This length of a small catamaran's hull holds the battery and joins the lengths ahead and behind. Measure from its aft face, the keel and the hull's centreline. It is 148 mm long, and its outline is 140 mm wide and 135 mm high, with 16 mm radii at the top and 30 mm at the bottom. The aft neighbour has a tongue 5 mm long, 13.2 mm inside the outline. The forward neighbour has a 4 mm thick end web whose opening lies 13 mm inside the outline. A hatch lip 73 mm wide hangs 30 mm down through the top along the whole length, and its gasket bears on the deck 39.5 to 43.5 mm from the centreline. A battery carrier, 118 by 44 mm with a 0.39 kg pack, is glued to the floor, centred 68 mm from the aft face. The hull floats 48 mm deep in fresh water. Ten are needed a year.

Ten a year do not repay a hull mould, so I print the section in PETG, standing on its aft end. The wall is 3 mm all round.

At the aft end a 4 mm thick ring reaches 13 mm in from the outline. It stiffens the open end and receives the neighbour's tongue. At the forward end the wall thickens from 3 to 16 mm over a 16 mm slope. That slope leans 39° from upright, so it prints without support. It carries a tongue 5 mm long and 2.8 mm thick, with 0.2 mm of play for adhesive and a chamfered tip.

The opening in the top is 74 mm wide, which gives the hatch lip 0.5 mm each side. It runs through ring and tongue too, so the lip passes the joints. Between ring and slope, 125 mm of straight floor remain for the 118 mm carrier.

The model, in CadQuery:

```python
"""Battery section.

SEAMS and the constants that end in _Y or _YS count from the boat's transom. The beams under the
cross tubes' brackets, the pads under the hatches' turn buttons and the vent fall in other sections; this one has none.
"""

import cadquery as cq

LEAD_IN = 0.5
HULL_W, HULL_H = 140, 135
HULL_WALL = 3  # printed solid, and sealed with epoxy once the sections are bonded
GUNWALE_R = 16
BILGE_R = 30  # flat bottom with round bilges
SEAMS = (0, 186, 340, 488, 631, 766)  # aft end of each section
FRAME_W, FRAME_T = 13, 4  # ring frame at each seam
SPIGOT_PLAY, SPIGOT_IN, SPIGOT_L = 0.2, 16, 5
RAMP_L = 16  # the wall thickens toward the spigot
HATCH_W = 94
MAIN_HATCH_Y, MAIN_HATCH_L = 408, 398
OPENING_W = 74


def hull_outline(y, inset=0.0):
    """The hull's cross section at y, for a sketch on the XZ plane."""
    return (
        cq.Sketch()
        .rect(HULL_W - 2 * inset, HULL_H - 2 * inset)
        .vertices(">Y")
        .fillet(max(GUNWALE_R - inset, 1))
        .reset()
        .vertices("<Y")
        .fillet(max(BILGE_R - inset, 1))
        .reset()
        .moved(cq.Location((0, HULL_H / 2, -y)))
    )


def hull_room(length, floor):
    """The room in a straight section, which narrows into the spigot."""
    return (
        cq.Workplane("XZ")
        .placeSketch(
            hull_outline(floor, HULL_WALL),
            hull_outline(length - RAMP_L - 3, HULL_WALL),
            hull_outline(length - 3, SPIGOT_IN),
            hull_outline(length + SPIGOT_L, SPIGOT_IN),
        )
        .loft(ruled=True)
    )


def hull_blank(length):
    hull = cq.Workplane("XZ").placeSketch(hull_outline(0)).extrude(-length)
    spigot = (
        cq.Workplane("XZ")
        .placeSketch(hull_outline(length, FRAME_W + SPIGOT_PLAY))
        .extrude(-(SPIGOT_L - 1))
    )
    tip = (
        cq.Workplane("XZ")
        .placeSketch(
            hull_outline(length + SPIGOT_L - 1, FRAME_W + SPIGOT_PLAY),
            hull_outline(length + SPIGOT_L, FRAME_W + SPIGOT_PLAY + LEAD_IN),
        )
        .loft(ruled=True)
    )
    return hull.union(spigot).union(tip)


number = 2

start, end = SEAMS[number], SEAMS[number + 1]

aft_opening = cq.Workplane("XZ").placeSketch(hull_outline(0, FRAME_W)).extrude(-FRAME_T)

# the straight part of the main hatch's opening runs through the whole section
hatch_opening = (
    cq.Workplane("XY", origin=(0, MAIN_HATCH_Y - start, HULL_H + 1))
    .rect(OPENING_W, MAIN_HATCH_L - HATCH_W)
    .extrude(-(SPIGOT_IN + 3))
)

result = (
    hull_blank(end - start)
    .cut(hull_room(end - start, FRAME_T))
    .cut(aft_opening)
    .cut(hatch_opening)
)
```
